The bulkhead joins bowl, motor and valves of a spin dryer. Datum: the spin axis; x right, y up, seen from the front.

- Bowl, in front: four lugs tapped M8, on a 230 circle at 45°.
- Motor, behind: pilot 103.95; four 6.6 holes on 152, at 0°. Its seal carrier, 100 across, passes through.
- Side cheeks: faces at x ±212, 7 mm holes 6 behind the lugs, at y -135, -65 and 5.
- Valves and heater, behind, 5.5 holes: (152,-36), (204,16), (-18,216), (122,164), (-80,128), (10,100), (-137,28), (-137,-68).
- Electrical units, for M4: (-69,-120), (-3,-120), (43,-115), (-96,149), (-96,211).
- Heater leads, in 8 mm grommets: (±170,-140).

Keep clear of the drain hose, 59 across at (55,-198); the ionizer, x -170 to -138, y 123 to 163; and a 12.7 tube at (178,111).

Rotor and load, 14 kg, hang 129 ahead. Weight matters: one person rolls the machine. Dry side; 150 a year.

Motor, valves and gas heater hang on this plate, so it needs many threads in true positions. I rout it from 12 mm 6061-T6 and tap it in a jig. It weighs about 4.1 kg; in steel it would be 12.

The threads set the thickness. The cheeks' M6 threads enter the plate's edges, 15 deep, and 12 mm leaves 3 on each side of them. The motor's M6 threads go right through and are two diameters long.

A 104 bore centres the motor's pilot and passes the seal carrier with 2 mm all round. The lugs' M8 screws get 9 mm clearance holes.

The outline is 424 wide at the cheeks. Above them it steps in to 260, which clears the ionizer by more than 7 mm and lets the tube pass. The foot ends at y -155, 13 above the drain hose.

The overhung rotor bends the plate with 14 x 9.81 x 129 = 17,700 N mm. Across the bore and two motor threads 308 mm remain: 17,700 / (308 x 12² / 6) = 2.4 MPa.

The model, in build123d:

```python
"""Bulkhead. z = 0 is its rear face."""

from math import cos, radians, sin, tan
from build123d import *

X = Vector(1, 0, 0)
Z = Vector(0, 0, 1)
CUT = Mode.SUBTRACT
SIDES = (-1, 1)
PITCH = {3: 0.5, 4: 0.7, 5: 0.8, 6: 1, 8: 1.25, 10: 1.5}
BSP_1_8, BSP_3_8, BSP_3_4 = 9.7, 16.7, 26.4  # pipe threads at their major diameters; this plate has none
PITCH.update({BSP_1_8: 0.907, BSP_3_8: 1.337, BSP_3_4: 1.814})
CORE_HOLE = {**{d: round(d - pitch, 1) for d, pitch in PITCH.items()}, BSP_1_8: 8.6, BSP_3_8: 15, BSP_3_4: 24.25}
CLEAR = {3: 3.4, 4: 4.5, 5: 5.5, 6: 6.6, 8: 9}


def polar(radius, angle, about=(0, 0)):
    return (about[0] + radius * cos(radians(angle)), about[1] + radius * sin(radians(angle)))


def circle_of(count, diameter, start=0):
    return [polar(diameter / 2, start + 360 * k / count) for k in range(count)]


def at(point, way=Z, across=None):
    """A place whose z runs along way."""
    return Plane(origin=point, z_dir=way, x_dir=across).location


BOWL_R = 192
BOWL_T = 2.5
LUGS = circle_of(4, 230, 45)
RINSE_ANGLE, DRY_ANGLE = 32, 137
MANIFOLD_H = 28
GASKET_GAP = 1.5
MANIFOLD_R = BOWL_R + BOWL_T + GASKET_GAP + MANIFOLD_H / 2
BULK_T = 12
BULK_HALF = 212
BULK_LOW = -155
CHEEK_TAP = 15
CHEEK_SCREWS = (-135, -65, 5)
BELL_PILOT = 104
MOTOR_BOLTS = circle_of(4, 152)
RINSE_PORT, DRY_PORT = polar(MANIFOLD_R, RINSE_ANGLE), polar(MANIFOLD_R, DRY_ANGLE)
VALVE_AT, VALVE_SCREWS = (RINSE_PORT[0], -10), [(-26, -26), (26, 26)]
GAS_AT = (52, 190)
GAS_SCREWS = [(-70, 26), (70, -26)]
HEATER_TOP = 50
HEATER_BORES = 34
HEATER_SCREWS = (-22, -118)
HEATER_X = DRY_PORT[0] + HEATER_BORES / 2
HV_AT = (-96, 180)
HV_EARS = (31, 3)
HV_TAPS = [(HV_AT[0], HV_AT[1] + s * HV_EARS[0]) for s in SIDES]
BANK_AT = (-35, 114)
BANK_SCREWS = [(-45, 14), (45, -14)]
UNIT_TAPS = [(x + u, y + v) for (x, y), places in ((VALVE_AT, VALVE_SCREWS), (GAS_AT, GAS_SCREWS), (BANK_AT, BANK_SCREWS)) for u, v in places]
UNIT_TAPS += [(HEATER_X, HEATER_TOP + y) for y in HEATER_SCREWS]
HEAD_STRIP_AT, HEAD_STRIP_EARS = (-36, -120), (33, 3)
FRAME_EARTH = (43, -115)
STRIP_TAPS = [(HEAD_STRIP_AT[0] + s * HEAD_STRIP_EARS[0], HEAD_STRIP_AT[1]) for s in SIDES]
WIRING_TAPS = [FRAME_EARTH, *STRIP_TAPS, *HV_TAPS]
WIRE_HOLES = [(170, -140), (-170, -140)]
WIRE_HOLE = 8


def outline(corners, plane=Plane.XY):
    """A sketch through corners (x, y), (x, y, radius) or (x, y, -chamfer)."""
    with BuildSketch(plane) as sketch:
        Polygon(*[c[:2] for c in corners], align=None)
        for x, y, size in (c for c in corners if len(c) == 3):
            corner = sketch.vertices().sort_by_distance((x, y, 0))[0]
            if size > 0:
                fillet(corner, size)
            else:
                chamfer(corner, -size)
    return sketch.sketch


def both_sides(half):
    """A symmetric outline from its right half."""
    return [*half, *((-c[0], *c[1:]) for c in reversed(half))]


def prism(corners, ends, plane=Plane.XY, mode=Mode.ADD):
    extrude(outline(corners, plane.offset(ends[0])), amount=ends[1] - ends[0], dir=plane.z_dir, mode=mode)


def holes(places, d, depth, way=Z):
    with Locations(*[at(p, way) for p in places]):
        Cylinder(d / 2, depth, align=(Align.CENTER, Align.CENTER, Align.MIN), mode=CUT)


def sink(places, d, way=Z, angle=90):
    with Locations(*[at(p, way) for p in places]):
        Cone(d / 2, 0, d / 2 / tan(radians(angle / 2)), align=(Align.CENTER, Align.CENTER, Align.MIN), mode=CUT)


def drill(places, d, depth, way=Z):
    """Blind holes that end in the drill's point."""
    holes(places, d, depth, way)
    sink([Vector(p) + way * depth for p in places], d, way, 118)


def tap(places, d, depth, way=Z):
    """Blind threads, drilled three pitches deeper."""
    holes(places, d, depth, way)
    drill(places, CORE_HOLE[d], depth + 3 * PITCH[d], way)


with BuildPart() as part:
    prism(both_sides([(BULK_HALF, BULK_LOW, 5), (BULK_HALF, 55, 10), (130, 95, 15), (130, 222, 10)]), (0, BULK_T))
    holes([(0, 0)], BELL_PILOT, BULK_T)
    holes(LUGS, CLEAR[8], BULK_T)
    holes(MOTOR_BOLTS, 6, BULK_T)
    holes(UNIT_TAPS, 5, BULK_T)
    holes(WIRING_TAPS, 4, BULK_T)
    holes(WIRE_HOLES, WIRE_HOLE, BULK_T)
    for s in SIDES:
        tap([(s * BULK_HALF, y, BULK_T / 2) for y in CHEEK_SCREWS], 6, CHEEK_TAP, X * -s)

result = part.part
```
